A hydraulic cylinder helps a robot's shoulder carry its load by pulling. This part closes the cylinder's rear end and hangs it on a pivot pin. The datum is the pin's axis and the cylinder's mid-plane.

- Spherical bearing, 90 mm outside and 28 mm wide, centred on the mid-plane.
- Barrel, 75 mm outside, square to the pin, its end 68 mm from the pin's axis; its O-ring lies 3 to 7 mm from that end.
- Four M12 tie rods round the barrel, ±29 mm across the mid-plane and ±40 mm the other way.
- Room along the pin: 50 mm to the column on one side, 47 mm to a cap on the other.
- Pull 73 kN at 350 bar; up to 30 kN in each tie rod.
- The barrel's rear chamber holds air and must breathe.
- 300 a year.

One block has to hold a cross bore, a barrel seat and four threads, so I flame cut it from 90 mm S355 plate and machine only the bores and the end. At 90 mm it clears both neighbours and leaves 16 mm of steel outside each tie rod's centre.

The round head has a 70 mm radius. Beside the bearing that leaves 25 to 30 mm on each side, about 4,800 mm² in all, so 73 kN gives only 15 MPa. The bearing is pressed in from one face against an 80 mm shoulder.

The barrel enters 12 mm deep, which covers its O-ring. The M12 threads are 22 mm deep, nearly two diameters. A 5 mm hole leads from the barrel's floor to the bore beside the bearing and lets the rear chamber breathe.

CAD program (CadQuery, mm):

```python
"""Cylinder eye."""

import math
import cadquery as cq

PRESS = 0.03
LEAD = 1
POINT_ANGLE = 118
B22210_OUTSIDE, B22210_WIDTH = 90, 28
BARREL = (63, 75)
BARREL_X = (68, 382)
BARREL_SINK = 12
EYE_R = 70
EYE_T = 90
EYE_HALF = 55
EYE_FACE = BARREL_X[0] + BARREL_SINK
TIE_SPOTS = [(29, 40), (-29, 40), (-29, -40), (29, -40)]
TIE_D, TIE_DEPTH = 12, 22
TIE_DRILL, TIE_DRILL_DEPTH = 10.3, 25.5
VENT_SPOT = (24, 0)
VENT_D, VENT_DEPTH = 5, 30

# A round head that tapers to a square end; the flanks are tangent to the head
# and to a 3 mm round at each corner of the end.
corner_x, corner_z, corner_r = EYE_FACE - 6, EYE_HALF - 3, 3
flank = math.atan2(corner_z, corner_x) + math.acos((EYE_R - corner_r) / math.hypot(corner_x, corner_z))
head_x, head_z = EYE_R * math.cos(flank), EYE_R * math.sin(flank)
end_z = EYE_HALF + 0.5
end_x = (EYE_R - end_z * math.sin(flank)) / math.cos(flank)

eye = (
    cq.Workplane("XZ")
    .moveTo(head_x, head_z)
    .lineTo(end_x, end_z)
    .lineTo(EYE_FACE, end_z)
    .lineTo(EYE_FACE, -end_z)
    .lineTo(end_x, -end_z)
    .lineTo(head_x, -head_z)
    .threePointArc((-EYE_R, 0), (head_x, head_z))
    .close()
    .extrude(EYE_T / 2, both=True)
)

# Bearing seat, with a smaller bore right through
seat_r = (B22210_OUTSIDE - PRESS) / 2
bore_r = 80 / 2
mouth = -EYE_T / 2
shoulder = mouth + (EYE_T + B22210_WIDTH) / 2
bearing_seat = (
    cq.Workplane("XY")
    .polyline([
        (0, mouth),
        (seat_r + LEAD, mouth),
        (seat_r, mouth + LEAD),
        (seat_r, shoulder),
        (bore_r + LEAD, shoulder),
        (bore_r, shoulder + LEAD),
        (bore_r, EYE_T / 2 + 1),
        (0, EYE_T / 2 + 1),
    ])
    .close()
    .revolve(360, (0, 0), (0, 1))
)

# Barrel seat
barrel_r = BARREL[1] / 2
barrel_seat = (
    cq.Workplane("XY")
    .polyline([
        (EYE_FACE, 0),
        (EYE_FACE, barrel_r + LEAD),
        (EYE_FACE - LEAD, barrel_r),
        (BARREL_X[0], barrel_r),
        (BARREL_X[0], 0),
    ])
    .close()
    .revolve(360, (0, 0), (1, 0))
)
eye = eye.cut(bearing_seat).cut(barrel_seat)

# Tapped holes for the ties
point = TIE_DRILL / 2 / math.tan(math.radians(POINT_ANGLE / 2))
tie_tap = (
    cq.Workplane("XY")
    .polyline([
        (1, 0),
        (1, TIE_D / 2),
        (-TIE_DEPTH, TIE_D / 2),
        (-TIE_DEPTH, TIE_DRILL / 2),
        (-TIE_DRILL_DEPTH, TIE_DRILL / 2),
        (-TIE_DRILL_DEPTH - point, 0),
    ])
    .close()
    .revolve(360, (0, 0), (1, 0))
)
for y, z in TIE_SPOTS:
    eye = eye.cut(tie_tap.translate((EYE_FACE, y, z)))

# Vent from the barrel seat into the bore
eye_vent = (
    cq.Workplane("YZ", origin=(BARREL_X[0], 0, 0))
    .pushPoints([VENT_SPOT])
    .circle(VENT_D / 2)
    .extrude(-VENT_DEPTH)
)
eye = eye.cut(eye_vent)

result = eye
```
